Two upright cross-members tie a hydrogen drone's body together. Heights are from the ground, widths from the centreline.

- Decks bear on its top at 457.5 mm, with M4 screws at ±114 and ±154.
- The floor lies under it at 322, with M4 at ±80 and ±50.
- A landing-gear beam bears on each lower corner. That face rises outward at 20° through (±116.8, 323.2); its two M4 screws sit 14 mm either side of that point, square to the face.
- A gas cylinder's cradle, 91.5 mm in radius about (0, 457.5), passes through it. Two M3 screws hold the cradle's flange at (±62, 383.6).
- Fuel cell mounts: M4 screws pass through at ±106 and ±154, height 393.
- Loads on each cross-member: 210 N down from the cylinder; 1,000 N up at each skid, 113 mm outboard of the beam face's centre.
- Hoses, cables and cooling air must get past.
- 240 a year, used outdoors.

Every neighbour meets this part either on its edge or on its face, so a flat plate can take them all without brackets. I laser-cut it from 8 mm 6061 and drill and tap it in a jig. At 8 mm, an M4 thread in the edge keeps 2 mm of metal on each side.

The worst screw is the inner one of a leg beam. With the beam pivoting on its outer edge it pulls about 2.6 kN, so the rims that take edge screws are at least 11 mm deep, for 11 mm of thread.

That is enough for the thread, but not for the rim over each leg beam. The beam's outer edge pushes it up with about 3.5 kN, which would bend an 11 mm rim by some 25 N·m at the outer screw's hole, where only 4 mm of the 8 mm is left: about 310 MPa, and 6061-T6 yields at about 275. So this rim is 16 mm deep, with its screw holes drilled and tapped right through; the stress there is 220 MPa at most, even if the rim's ends give no hold. The upright at its inner end, between two windows, is a little over 8 mm wide.

The top is cut out to a 91.5 mm radius for the cradle. Windows with 4 mm corners take out the rest and let hoses, cables and air through. A 14 mm bar stays at height 393 for the fuel cell mounts, and 9 mm stays under the cradle at the centre. The plate is 332 mm wide, which leaves 12 mm outside the last deck screw. It is anodised against the damp.

CAD program (FreeCAD, mm):

```python
"""Bulkhead, drawn lying flat: x is the width from the centreline, y the height from the ground, z the thickness."""

import math
import FreeCAD as App
import Part
from FreeCAD import Vector


def sin(angle):
    return math.sin(math.radians(angle))


def cos(angle):
    return math.cos(math.radians(angle))


M4_CLEAR = 4.5
ARM_Z = 480
BLOCK = 42
SKID_X = 230
LEG_LEAN = 20
TEE_W = 25
TEE_R = 12
SKID_Z = TEE_R + (TEE_W / 2 - TEE_R) * sin(LEG_LEAN)
LEG_TOP = 331
BEAM_BOLT = 14
STACK_X = 130
STACK_Z = 393
MOUNT_X = 24
FRAME_T, DECK_T, FLOOR_Z, FLOOR_W, BULKHEAD_W, CHORD = 8, 1.5, 322, 176, 332, 11
BEAM_RIM = 16  # the rim over a leg beam is deeper, as the beam's outer edge bends it
DECK_Z = ARM_Z - BLOCK / 2 - DECK_T
DECK_BOLTS = (114, 154)
FLOOR_SCREW_X = 80
POST_X = 50
TANK_D = 173
TANK_Z = DECK_Z
PAD_T = 2
SADDLE_T = 3
CRADLE_SCREW_R = 96.5
CRADLE_SCREW_ANGLE = 40
SADDLE_R = TANK_D / 2 + PAD_T + SADDLE_T
SIDES = (1, -1)
CORNERS = [(a, b) for a in SIDES for b in SIDES]


def polar(radius, angle):
    return radius * cos(angle), radius * sin(angle)


def mirrored(points):
    """A half outline and its mirror image across x = 0."""
    return [*points, *((-x, *rest) for x, *rest in points[::-1] if x)]


def outline(points, radius=1):
    """A closed outline through (x, y) or (x, y, corner radius)."""
    arcs = []
    for i, (x, y, *own) in enumerate(points):
        size = own[0] if own else radius
        corner = Vector(x, y, 0)
        before = (Vector(*points[i - 1][:2], 0) - corner).normalize()
        after = (Vector(*points[(i + 1) % len(points)][:2], 0) - corner).normalize()
        half = before.getAngle(after) / 2
        setback = size / math.tan(half)
        middle = (before + after).normalize() * (size / math.sin(half) - size)
        arcs.append((corner + before * setback, corner + middle, corner + after * setback))
    edges = []
    for arc, following in zip(arcs, arcs[1:] + arcs[:1]):
        edges.append(Part.Arc(*arc).toShape())
        edges.append(Part.LineSegment(arc[2], following[0]).toShape())
    return Part.Face(Part.Wire(edges))


def drill(at, way, diameter, depth):
    return Part.makeCylinder(diameter / 2, depth, Vector(*at), Vector(*way))


def on_beam(across, up=0):
    """A point (x, y) of the face that a leg beam bears on, or up above it."""
    return SKID_X - (LEG_TOP + up) * sin(LEG_LEAN) + across * cos(LEG_LEAN), SKID_Z + (LEG_TOP + up) * cos(LEG_LEAN) + across * sin(LEG_LEAN)


def bulkhead_plate():
    thickness = Vector(0, 0, FRAME_T)
    side = BULKHEAD_W / 2
    edge = outline(mirrored([(FLOOR_W / 2 + 1, FLOOR_Z, 1), (*on_beam(-26), 1), (*on_beam((side - on_beam(0)[0]) / cos(LEG_LEAN)), 8), (side, DECK_Z, 2)]))
    low = FLOOR_Z + CHORD
    windows = [[(103, DECK_Z - CHORD), (side - 8, DECK_Z - CHORD), (side - 8, STACK_Z + 7), (84, STACK_Z + 7)],
               [(side - 8, STACK_Z - 7), on_beam(48, BEAM_RIM), on_beam(-19, BEAM_RIM), (on_beam(-19, BEAM_RIM)[0], STACK_Z - 7)],
               [(85, low), (85, STACK_Z - 7), (73, STACK_Z - 7), (40, 363), (40, low)]]
    cuts = [outline([(s * x, z) for x, z in window], 4) for window in windows for s in SIDES]
    cuts.append(outline(mirrored([(32, low), (32, low + 24)]), 4))
    saddle = Part.makeCylinder(SADDLE_R, FRAME_T, Vector(0, TANK_Z, 0))
    return edge.extrude(thickness).cut([saddle, *(cut.extrude(thickness) for cut in cuts)])


CRADLE_SCREWS = [polar(CRADLE_SCREW_R, side * CRADLE_SCREW_ANGLE - 90) for side in SIDES]
BULKHEAD_TAPS = [
    *[((s * x, DECK_Z, FRAME_T / 2), (0, -1, 0), 4, CHORD) for s in SIDES for x in DECK_BOLTS],
    *[((s * x, FLOOR_Z, FRAME_T / 2), (0, 1, 0), 4, CHORD) for s in SIDES for x in (FLOOR_SCREW_X, POST_X)],
    *[((s * on_beam(b * BEAM_BOLT)[0], on_beam(b * BEAM_BOLT)[1], FRAME_T / 2), (-s * sin(LEG_LEAN), cos(LEG_LEAN), 0), 4, BEAM_RIM) for s, b in CORNERS],
    *[((x, TANK_Z + z, FRAME_T), (0, 0, -1), 3, FRAME_T) for x, z in CRADLE_SCREWS],
]
BULKHEAD_HOLES = [(s * STACK_X + b * MOUNT_X, STACK_Z) for s, b in CORNERS]

drills = [drill(at, way, size, depth + 1) for at, way, size, depth in BULKHEAD_TAPS]
drills += [drill((x, y, FRAME_T), (0, 0, -1), M4_CLEAR, FRAME_T + 1) for x, y in BULKHEAD_HOLES]
bulkhead = bulkhead_plate().cut(drills).removeSplitter()

result = bulkhead
Part.show(result)
```
